- Job: encloses the elbow's belt drive on the left side of a robot's upper arm.
- All positions count from the elbow axis, on the casting's flat side face, x forward and z up the arm.
- Face outline: R55 round the axis; R53.5 about (−15, −183.1); hollow front R299 about (338, −110); rear R400 about (333, −110).
- Six M3 threads: (−29, 42.6), (43.7, 27.2), (−61.5, −70.3), (37, −79.9), (−52.2, −216.6), (20.4, −218.4).
- A 1.5 mm foam gasket, 1.2 to 7.5 mm inside the outline and inside each screw, has to be squeezed to 1 mm.
- Moving parts: a pulley at the axis stands 11 mm proud of the face, a motor shaft at (−15, −183.1) 12 mm.
- 500 a year. IP67, coolant splash, 5 to 40 °C, no outside load.

At 500 a year a mould pays for a long curved shell that needs a seal rim, screw seats and a finished colour at once. PC-ABS gives a tough shell that needs no paint.

The height follows from the drive. Over the motor shaft the crown stands about 18 mm above the face, and the wall is 3 mm, so the inside clears the motor shaft by about 3 mm.

Toward the rim the wall thickens to 4.5 mm and presses on the foam. A 1 mm lip outside the foam stands on the casting and sets the squeeze.

The screws have shoulders that land on the casting, with their heads 4 mm above it. They can be driven tight without loading the 3 mm of plastic beneath. Each head sits in a scallop that is 7 mm wide there and widens to the side. The sides rise straight for 2 mm and then lean inward, which frees the part from the mould.

The model, in CadQuery:

```python
"""Left arm cover, drawn in the upper arm's frame: the origin lies on the shoulder axis (J2), in the arm's middle plane.
The brief's datum, the elbow axis (J3) on the casting's side face, is at x = 0, y = 80, z = 550; x and z run the same way."""

import math
import cadquery as cq

UPPER_ARM = 550  # J2 to J3
FOAM_GAP = 1
COVER_LIP = 1
COVER_SEAT = 4  # casting to the heads of the cover screws; their shoulders land on the casting, so the plastic bears the foam's push only
SCREW_M, SCREW_HOLE = 3, 4.5  # the hole clears a plain shoulder, 1 mm thicker than the thread


def polar(radius, degrees, centre=(0, 0)):
    return centre[0] + radius * math.cos(math.radians(degrees)), centre[1] + radius * math.sin(math.radians(degrees))


def arcs(circles, inset=0):
    """An outline is a band drawn anticlockwise round circles (x, z, r), hollow where r is negative: its arcs as centre, radius, start, sweep."""
    normals = [math.degrees(math.atan2(b[1] - a[1], b[0] - a[0]) - math.acos((a[2] - b[2]) / math.dist(a[:2], b[:2])))
               for a, b in zip(circles, circles[1:] + circles[:1])]
    found = []
    for (x, z, r), start, end in zip(circles, normals[-1:] + normals, normals):
        sweep = (end - start) % 360 if r > 0 else -((start - end) % 360)
        found.append(((x, z), r - inset, start, sweep))
    return found


def outline(circles, inset, height):
    """The outline as a wire, at a height above the arm's middle plane on its right side."""
    bows = [[cq.Vector(x, -height, z) for x, z in (polar(r, start + sweep * part, centre) for part in (0, 0.5, 1))]
            for centre, r, start, sweep in arcs(circles, inset)]
    edges = []
    for a, b in zip(bows, bows[1:] + bows[:1]):
        edges += [cq.Edge.makeThreePointArc(*a), cq.Edge.makeLine(a[2], b[0])]
    return cq.Wire.assembleEdges(edges)


def on_rim(circles, inset, spots):
    """The points of an inset outline that lie nearest to the spots."""
    rim = arcs(circles, inset)
    found = []
    for x, z in spots:
        near = []
        for (centre, r, start, sweep), (next_centre, next_r, next_start, _) in zip(rim, rim[1:] + rim[:1]):
            # on the arc
            angle = math.degrees(math.atan2(z - centre[1], x - centre[0])) + (180 if r < 0 else 0)
            if (angle - start) * math.copysign(1, sweep) % 360 <= abs(sweep):
                near.append(polar(r, angle, centre))
            # on the straight that follows it
            a, b = polar(r, start + sweep, centre), polar(next_r, next_start, next_centre)
            run, rise = b[0] - a[0], b[1] - a[1]
            share = min(max(((x - a[0]) * run + (z - a[1]) * rise) / (run ** 2 + rise ** 2), 0), 1)
            near.append((a[0] + share * run, a[1] + share * rise))
        px, pz = min(near, key=lambda p: math.dist(p, (x, z)))
        found.append((round(px, 1), round(pz, 1)))
    return found


def lofted(circles, *levels):
    """A solid through insets of an outline, each level given as height, inset."""
    return cq.Workplane(obj=cq.Solid.makeLoft([outline(circles, inset, height) for height, inset in levels], True))


def crown(rows, spans, drop=0):
    """All that lies under a cover's outer face; rows give z and the (x, height) points across, spans the points between creases."""
    wires = []
    for z, *points in rows:
        top = [cq.Vector(x, drop - height, z) for x, height in points]
        foot = [top[-1], cq.Vector(top[-1].x, -40, z), cq.Vector(top[0].x, -40, z), top[0]]
        wires.append(cq.Wire.assembleEdges([cq.Edge.makeSpline(top[a:b + 1]) for a, b in spans]
                                           + [cq.Edge.makeLine(p, q) for p, q in zip(foot, foot[1:])]))
    return cq.Workplane(obj=cq.Solid.makeLoft(wires))


def belt_centres(pitch, large, small, length):
    """Distance between the pulleys of a toothed belt."""
    spare, step = (length - (large + small) * pitch / 2) / 4, (large - small) * pitch / (2 * math.pi)
    return spare + math.sqrt(spare ** 2 - step ** 2 / 2)


ARM_X = -15
FORK_SEAM = 80
FORK_R = 53.5
FORK_TOP_R = 55
J3_MOTOR_Z = UPPER_ARM - math.sqrt(belt_centres(5, 25, 20, 480) ** 2 - ARM_X ** 2)
FORK = [(ARM_X, J3_MOTOR_Z, FORK_R), (338, 440, -299), (0, UPPER_ARM, FORK_TOP_R), (333, 440, 400)]
FORK_SCREWS = on_rim(FORK, 3.5, [(-30, 594), (45, 578), (-64, 480), (38, 470), (-56, 330), (22, 330)])

COVER_WALL, COVER_RIM = 3, 1.5  # the wall, and what it gains toward the rim to press the gasket on a wide face
COVER_COVE = 1.5  # inside, where the sides meet the crown
ARM_CROWN = [(z, (-82 + lean, 90), (-38 + lean, 97), (crease, 98 - fall), (crease + 20, 92 - fall), (crease + 48, 83 - fall))
             for z, lean, crease, fall in ((300, 0, 2, 1), (350, 0, 1, 0), (395, 0, 2, 0), (435, 2, 9, 0), (475, 5, 20, 0), (520, 10, 34, 1),
                                           (560, 16, 49, 3), (612, 22, 68, 7))]
CROWN_SPANS = ((0, 2), (2, 4))

# The cover stands upright for its skirt and then leans in
rim = FORK_SEAM + FOAM_GAP
skirt, height, lean = 2, 22, 10
body = lofted(FORK, (rim, 0), (rim + skirt, 0.1), (rim + height, lean)).intersect(crown(ARM_CROWN, CROWN_SPANS))

# Room inside, with a cove all round the crown but not along its crease, the one edge longer than 200
room = lofted(
    FORK,
    (FORK_SEAM, COVER_WALL + COVER_RIM),
    (rim + skirt + COVER_RIM * (height - skirt) / lean, COVER_WALL + 1.07 * COVER_RIM + 0.1),
    (rim + height, COVER_WALL + lean),
).intersect(crown(ARM_CROWN, CROWN_SPANS, COVER_WALL))
room = room.faces("%BSPLINE").edges().filter(lambda edge: edge.Length() < 200).fillet(COVER_COVE)

# The scallops in which the cover's screws sit, open to the rim, and the walls that stand round them inside
head = SCREW_M + 0.5
scallops = [[(x, z, head), (u, v, head + 4)] for (x, z), (u, v) in zip(FORK_SCREWS, on_rim(FORK, -6, FORK_SCREWS))]
for scallop in scallops:
    room = room.cut(lofted(scallop, (FORK_SEAM - 1, -2.2), (FORK_SEAM + 60, -3.6)))

cover = body.cut(room)
for (x, z), scallop in zip(FORK_SCREWS, scallops):
    depth = COVER_SEAT + 1
    hole = cq.Solid.makeCone(SCREW_HOLE / 2, SCREW_HOLE / 2 + 0.025 * depth, depth, cq.Vector(x, -FORK_SEAM, z), cq.Vector(0, -1, 0))
    cover = cover.cut(hole).cut(lofted(scallop, (FORK_SEAM + COVER_SEAT, 0), (FORK_SEAM + 60, -1.2)))

# The lip stands on the casting round the gasket, and so sets the squeeze
lip = lofted(FORK, (FORK_SEAM, 0.1), (rim, 0.04)).cut(lofted(FORK, (FORK_SEAM, COVER_LIP - 0.06), (rim, COVER_LIP)))
cover = cover.union(lip)

result = cover.mirror("XZ")  # the left side mirrors the right one
```
